We need a cover for the open end of a belt module's housing. It keeps fingers and dirt away from the pulley and finishes the module's end.

Take a point on the centreline, 27 mm above the rail's back, as datum. The housing's end face is 45 mm wide and reaches from 26.7 mm below it to 27 mm above. On its upper side run seven ribs, 1.8 mm wide, 1.5 mm high and 3.6 mm apart. The pulley's window is 23.6 x 29 mm, with its centre 4 mm above the datum. Four M3 threads, 5 mm deep, lie on a rectangle of 36 x 44 mm; their cap heads are 5.5 mm across.

Another module passes 9.5 mm in front of the face. Nothing may stand out past the housing's sides, the tops of its ribs or the rail's back. The only load is a knock by hand. Indoor use, 1,000 a year.

At 1,000 a year a simple two-plate mould pays, so I use ABS with 2 mm walls and draft on the sides.

The front is crowned to 7.5 mm, which leaves 2 mm to the passing module. It is hollowed from behind to keep the wall even. Only the upper edge is thicker: where it carries the ribs on it measures 3.5 mm, and may show a slight sink mark. The outline is 44.6 x 53.6 mm, which keeps the cover 0.2 mm inside the housing's sides and the rail's back. The housing's ribs carry on across the upper part of the front, with grooves 0.8 mm deep between them.

Each corner is cut down to a flat seat 2 mm thick, where an M3 x 6 screw still finds 4 mm of thread. Two thin ribs, 20 mm long, reach 1.5 mm into the window with 0.3 mm of clearance at each side. They place the cover sideways before the screws go in.

The model, in CadQuery:

```python
"""End cover."""

import math

import cadquery as cq

CLEAR = {3: 3.4, 4: 4.5, 5: 5.5}
AXLE_Z = 31  # above the rail's back
RAIL_W = 45
RAIL_EDGE = 1
CHANNEL_W = 23.6
HOUSING_H = 54
RIBS = 7
RIB_PITCH = 3.6
RIB_W = 1.8
RIB_H = 1.5
CORNER_Y = 36
CORNER_Z = 44
COVER_WALL, COVER_CROWN, COVER_BEVEL, COVER_NOTCH, DRAFT = 2, 7.5, 3, 8.5, 1.5
COVER_W, COVER_H = 44.6, 53.6  # just inside the module's outline
COVER_GROOVE_H, COVER_GROOVE = 15, 0.8
COVER_RIB_T, COVER_RIB_L, COVER_RIB_OUT = 1.2, 20, 1.5  # two ribs that locate it in the housing's window
SIDES = (-1, 1)


def grid(dx, dy):
    return [(i * dx / 2, j * dy / 2) for i in SIDES for j in SIDES]


RIB_GAPS = [(k - (RIBS - 2) / 2) * RIB_PITCH for k in range(RIBS - 1)]


def cover_crown(sink, y0=-HOUSING_H / 2 - RIB_H):
    """What lies under the cover's crown, lowered by sink: z is outward from the housing's end face, y up toward its ribs."""
    top = HOUSING_H / 2 + RIB_H
    return (
        cq.Workplane("YZ")
        .moveTo(y0, COVER_WALL - sink)
        .threePointArc((COVER_BEVEL, COVER_CROWN - sink), (top - COVER_BEVEL, COVER_WALL + COVER_BEVEL - sink))
        .lineTo(top, COVER_WALL - sink)
        .lineTo(top, -COVER_CROWN)
        .lineTo(y0, -COVER_CROWN)
        .close()
        .extrude(RAIL_W, both=True)
    )


ribs_w = (RIBS - 1) * RIB_PITCH + RIB_W
grooves = (
    cq.Workplane("XY")
    .pushPoints([(x, HOUSING_H / 2 + RIB_H) for x in RIB_GAPS])
    .rect(RIB_PITCH - RIB_W, 2 * COVER_GROOVE_H)
    .extrude(COVER_CROWN)
    .cut(cover_crown(COVER_GROOVE))
)

floor = (
    cq.Sketch()
    .rect(COVER_W - 2 * COVER_WALL, COVER_H - 2 * COVER_WALL)
    .push(grid(RAIL_W, HOUSING_H))
    .rect(2 * (COVER_NOTCH + COVER_WALL), 2 * (COVER_NOTCH + COVER_WALL), mode="s")
    .reset()
    .vertices("not(<X or >X or <Y or >Y)")
    .fillet(COVER_BEVEL + COVER_WALL)
    .reset()
    .vertices("<X or >X or <Y or >Y")
    .fillet(COVER_WALL / 2)
    .reset()
)
room = (
    cq.Workplane("XY")
    .placeSketch(floor)
    .extrude(COVER_CROWN, taper=DRAFT)
    .intersect(cover_crown(COVER_WALL))
)

w, h = COVER_W / 2, COVER_H / 2
outline = (
    cq.Sketch()
    .polygon([
        (-w, -h), (w, -h), (w, h),
        (ribs_w / 2, h), (ribs_w / 2, h + RIB_H), (-ribs_w / 2, h + RIB_H), (-ribs_w / 2, h),
        (-w, h), (-w, -h),
    ])
    .vertices("<X or >X")
    .fillet(RAIL_EDGE)
    .reset()
)
cover = (
    cq.Workplane("XY")
    .placeSketch(outline)
    .extrude(COVER_CROWN + 1, taper=DRAFT)
    .intersect(cover_crown(0))
)

# room for the screw heads
notch = cq.Sketch().rect(2 * COVER_NOTCH, 2 * COVER_NOTCH).vertices().fillet(COVER_BEVEL).reset()
head_room = (
    cq.Workplane("XY", origin=(0, 0, COVER_WALL))
    .placeSketch(notch)
    .extrude(COVER_CROWN, taper=-DRAFT)
)
for x, y in grid(RAIL_W, HOUSING_H):
    cover = cover.cut(head_room.translate((x, y, 0)))

cover = cover.cut(grooves).cut(room)

rib_h = COVER_RIB_OUT + COVER_CROWN - COVER_WALL + 0.2
rib_draft = 2 * rib_h * math.tan(math.radians(DRAFT / 2))
for s in SIDES:
    rib = (
        cq.Workplane("XY", origin=(s * (CHANNEL_W / 2 - COVER_RIB_T / 2 - 0.3), AXLE_Z - HOUSING_H / 2, -COVER_RIB_OUT))
        .rect(COVER_RIB_T - 0.1, COVER_RIB_L)
        .workplane(offset=rib_h)
        .rect(COVER_RIB_T - 0.1 + rib_draft, COVER_RIB_L + rib_draft)
        .loft(ruled=True)
    )
    cover = cover.union(rib)

holes = (
    cq.Workplane("XY")
    .pushPoints(grid(CORNER_Y, CORNER_Z))
    .circle(CLEAR[3] / 2)
    .extrude(COVER_WALL)
)
result = cover.cut(holes)
```
